- Needed: 200 a year, for a bench microscope used in dry rooms.
- It carries the microscope's body and houses the computer.
- Datum: optical axis, z = 0 at its lower face.
- Below: a tub whose rim, 3.6 mm high, surrounds an outline of about 115 x 105 mm. Three M3 screws come up at (−64, −7), (0, 65), (30, 37).
- Above: the body's underside at z = 47.1, with M3 screws at (−18, −30), (−60, 20), (30, 18), (−20, 60). Its floor is 2.1 mm thick.
- Three drive housings, ovals of 26 x 19.5 mm: two hang 15 mm below the body at (−63.3, 0) and (0, 63.3); the third, 64.6 mm out between them, leans out 25° and hangs 20 mm down its own axis.
- Computer: 85 x 56 x 1.4 mm, holes 58 x 49 mm, underside at z = 5.4, front left corner at (−54.5, −16.5), turned −7.6°. Sockets face front and right; the memory card is at the left. Four wires go down to the tub.
- Load: the body and its fittings, under 500 g, and a hand's 10 N.

This is a shell between two fixed outlines, so I print it in PLA, open side up, with 1.8 mm walls and floor. The walls stand upright to the soles of the two upright drive housings, then spread in flat facets to a rim 2.1 mm above the body's underside, level with the top of its floor. The walls' 1.8 mm is measured level; square through the large front facet, which leans out 50°, it is 1.2 mm.

The body's screws need seats high up at the walls. Brackets 9 mm square carry them, sloping back into the wall at 45° or steeper so that they print without support. Their 4 mm holes take melted-in M3 inserts, which outlast threads in plastic when the microscope is opened for service.

The openings for the drives leave at least 0.5 mm round their sides; at the two upright ones the wall is cut away about 34 mm wide, from their soles to the rim. The leaning one's opening cuts into the wall behind it and would leave only 0.2 mm at a rim of full height, too thin to print. The rim there is therefore 2 mm lower over a width of 18 mm, which leaves 1.2 mm. A 5 mm rib rises from the floor under the leaning one.

The computer slides in through a window in the right wall and is screwed to four 6 mm bosses. The front window takes its plugs, a bay at the left gives finger and thumb the card, and a slot in the floor passes the wires. The windows are printed with supports.

CAD program (FreeCAD, mm):

```python
"""Upper base. Heights count from the microscope's underside: this part's lower face is at z = 27.9."""

import math

import FreeCAD as App
import Part
from FreeCAD import Vector

X_AXIS, Z_AXIS = Vector(1, 0, 0), Vector(0, 0, 1)


def shift(x, y, z):
    return App.Placement(Vector(x, y, z), App.Rotation())


def turned(axis, angle):
    return App.Placement(Vector(), App.Rotation(axis, angle))


BODY_Z = 75
LAYER_STEP = 0.05  # what the layers of a slanted seat stand proud by
HINGE_L = 2.5
STAGE_R = 28
PIVOT_R = STAGE_R + HINGE_L / 2
LEVER = 34
NUT_R = PIVOT_R + LEVER
SIDE_LUG = (-18, -30)
REAR_LUG = (-60, 20)
CARRIAGE_Y = 23
LINK = 21
LINK_ZS = (9, 39)
ANCHOR_Y = CARRIAGE_Y + LINK + HINGE_L
FOCUS_TILT = 25
FOCUS_DROP = 5
FOCUS_LEVER = LINK_ZS[0] / math.sin(math.radians(FOCUS_TILT))
FOCUS_NUT_Y = ANCHOR_Y - HINGE_L / 2 + FOCUS_LEVER * math.cos(math.radians(FOCUS_TILT))
HOUSING_W = 26
HOUSING_D = 19.5
FOOT_H = 15
INSERT_L = 6
M3 = 3
FOOTPRINT = [(-55.6, -21), (29.5, -32.3), (34, -28.5), (42, 31), (9, 73), (-8, 73), (-48, 61), (-61, 48), (-73, 8), (-73, -9)]
RIM = [(-73, -9), (-63.5, -15.2), (-12, -42), (31, -40), (39.5, -31), (42, -12), *FOOTPRINT[3:-1]]
WALL, FLOOR, STACK_Z, SEAM_Z, RIM_Z = 1.8, 1.8, 27.9, 31.5, 77.1
STACK_SCREWS = [(-64, -7), (0, 65), (30, 37)]
CARD_BAY = (16, 40)
BOARD_PLANE = App.Placement(Vector(-54.5, -16.5, 0), App.Rotation(Z_AXIS, -7.6))  # along the front wall
COMPUTER, COMPUTER_Z = (85, 56, 1.4), 33.3
COMPUTER_HOLES = [(3.5 + x, 3.5 + y) for x in (0, 58) for y in (0, 49)]  # 58 x 49 single-board pattern
DIAGONAL = turned(Z_AXIS, 45)
BODY = shift(0, 0, BODY_Z)
BODY_SCREWS = [SIDE_LUG, REAR_LUG, *((-y, -x) for x, y in (SIDE_LUG, REAR_LUG))]
COLUMN_FEET = [  # X, Y, focus
    turned(Z_AXIS, 90) * shift(0, NUT_R, 0),
    shift(0, NUT_R, 0),
    DIAGONAL * shift(0, FOCUS_NUT_Y, 0),
]
FOCUS_LEAN = turned(X_AXIS, -FOCUS_TILT) * shift(0, 0, -FOCUS_DROP - LAYER_STEP)
HOUSINGS = [*COLUMN_FEET[:2], COLUMN_FEET[2] * FOCUS_LEAN]


def span(width):
    return -width / 2, width / 2


def block(xs, ys, zs, at=App.Placement()):
    """A box between two values on each axis."""
    box = Part.makeBox(*[b - a for a, b in (xs, ys, zs)])
    box.Placement = at * shift(xs[0], ys[0], zs[0])
    return box


def pegs(spots, d, zs, at=App.Placement()):
    """Upright cylinders between two heights."""
    cylinders = Part.makeCompound(
        [Part.makeCylinder(d / 2, zs[1] - zs[0], Vector(x, y, zs[0])) for x, y in spots]
    )
    cylinders.Placement = at
    return cylinders


def polygon(points):
    """A flat face with these corners."""
    return Part.Face(Part.makePolygon([*points, points[0]]))


def outline(points, z, grow=0):
    """The corners at height z, with every side moved outwards by grow."""
    points = [Vector(x, y, z) for x, y in points]
    corners = []
    for i, corner in enumerate(points):
        a = (corner - points[i - 1]).normalize()
        b = (points[(i + 1) % len(points)] - corner).normalize()
        corners.append(corner + (a - b) * (grow / a.cross(b).z))
    return corners


def hull(points):
    """The convex solid whose corners are the outermost points."""
    points = [Vector(p) for p in points]
    sides = {}
    for i, a in enumerate(points):
        for j, b in enumerate(points[:i]):
            for c in points[:j]:
                normal = (b - a).cross(c - a)
                if normal.Length < 1e-6:
                    continue
                normal.normalize()
                heights = [(p - a).dot(normal) for p in points]
                if max(heights) < 1e-5 or min(heights) > -1e-5:
                    sides[tuple(n for n, h in enumerate(heights) if abs(h) < 1e-5)] = normal
    faces = []
    for corners, normal in sides.items():
        ring = [points[n] for n in corners]
        middle = sum(ring, Vector()) * (1 / len(ring))
        u = (ring[0] - middle).normalize()
        v = normal.cross(u)
        ring = sorted(ring, key=lambda p: math.atan2((p - middle).dot(v), (p - middle).dot(u)))
        faces.append(polygon(ring))
    return Part.makeSolid(Part.makeShell(faces))


def tub(grow, bottom):
    """The upper base's outside or inside: upright to the feet, then faceted out to the rim."""
    waist = BODY_Z - FOOT_H
    corners = outline(FOOTPRINT, waist, grow) + outline(RIM, RIM_Z, grow)
    corners += [min(outline(RIM, RIM_Z - 4.5, grow), key=lambda p: p.y), Vector(37 + grow, -29, waist + 3)]
    lower = polygon(outline(FOOTPRINT, bottom, grow)).extrude(Vector(0, 0, waist - bottom))
    edges = [
        e
        for e in lower.Edges
        if abs(e.tangentAt(e.FirstParameter).z) > 0.99 and max(-e.CenterOfMass.x, e.CenterOfMass.y) > 70
    ]
    return lower.makeFillet(9 + grow, edges).fuse(hull(corners))


outside, inside = tub(0, STACK_Z), tub(-WALL, STACK_Z + FLOOR)

# reach and direction of each bracket
pads = [*zip(BODY_SCREWS, ((12, -90), (16, 180), (16, 0), (16, 90))), ((28, -21), (14, 0))]
room = inside
for (x, y), (reach, turn) in pads:  # brackets under the body
    near, far = span(9)
    profile = [(near, BODY_Z), (near, BODY_Z - 9), (reach + near, BODY_Z - 25), (reach + far, BODY_Z - 25), (reach + far, BODY_Z)]
    bracket = polygon([Vector(px, near, pz) for px, pz in profile]).extrude(Vector(0, 9, 0))
    bracket.Placement = App.Placement(Vector(x, y, 0), App.Rotation(Z_AXIS, turn))
    room = room.cut(bracket)
room = (
    room.cut(hull([(x, y, BODY_Z) for x, y in ((-62, -16), (-14, -22), (-14, -42))] + [(-14, -22, BODY_Z - 2), (-14, -42, BODY_Z - 22), (-62, -24, BODY_Z - 10)]))
    .cut(block(span(5), (58, 80), (STACK_Z, BODY_Z - 15), DIAGONAL))  # stand for the focus foot
    .cut(pegs(COMPUTER_HOLES, 6, (STACK_Z, COMPUTER_Z), BOARD_PLANE))
    .cut(pegs(STACK_SCREWS, 8.5, (STACK_Z, STACK_Z + INSERT_L + 1.2)))
)

part = outside.cut(room)
r = (HOUSING_D + 1) / 2
end = (HOUSING_W + 1) / 2
slot = Part.Wire(
    [
        Part.LineSegment(Vector(r - end, -r, -FOOT_H), Vector(end - r, -r, -FOOT_H)).toShape(),
        Part.Arc(Vector(end - r, -r, -FOOT_H), Vector(end, 0, -FOOT_H), Vector(end - r, r, -FOOT_H)).toShape(),
        Part.LineSegment(Vector(end - r, r, -FOOT_H), Vector(r - end, r, -FOOT_H)).toShape(),
        Part.Arc(Vector(r - end, r, -FOOT_H), Vector(-end, 0, -FOOT_H), Vector(r - end, -r, -FOOT_H)).toShape(),
    ]
)
housing = Part.Face(slot).extrude(Vector(0, 0, 20 + FOOT_H))
for place in HOUSINGS:
    housing.Placement = BODY * place
    part = part.cut(housing)
profile = [(1, -FOOT_H), (15, -FOOT_H), (15, 5), (-1, 5), (-1, -1.5), (1, -1.5)]
foot = polygon([Vector(-36 / 2, y, z) for y, z in profile]).extrude(Vector(36, 0, 0))
for place in COLUMN_FEET[:2]:
    foot.Placement = BODY * place
    part = part.cut(foot)
part = (
    part.cut(block((4, 50.5), (-8, 0), (SEAM_Z, 46.2), BOARD_PLANE))
    .cut(block((COMPUTER[0], 100), (-1.5, COMPUTER[1] + 0.5), (SEAM_Z, 53.1), BOARD_PLANE))  # the computer slides in here
    .cut(block((-30, -0.5), CARD_BAY, (STACK_Z, 51), BOARD_PLANE))  # finger and thumb reach the memory card here
    .cut(block((2, 18), (58.5, 65.5), (STACK_Z, COMPUTER_Z), BOARD_PLANE))  # for the lead to the motor board
    .cut(block(span(18), (70, 80), (RIM_Z - 2, RIM_Z + 1), DIAGONAL))  # lower rim behind the leaning drive, where the wall gets too thin
    .cut(pegs(BODY_SCREWS, M3 + 1, (BODY_Z - INSERT_L - 1, BODY_Z)))
    .cut(pegs([SIDE_LUG], 2.5, (BODY_Z - FOOT_H, BODY_Z)))
    .cut(pegs(STACK_SCREWS, M3 + 1, (STACK_Z, STACK_Z + INSERT_L + 1.2)))
    .cut(pegs(COMPUTER_HOLES, 1.75, (STACK_Z, COMPUTER_Z), BOARD_PLANE))
)

result = part.removeSplitter()
Part.show(result)
```
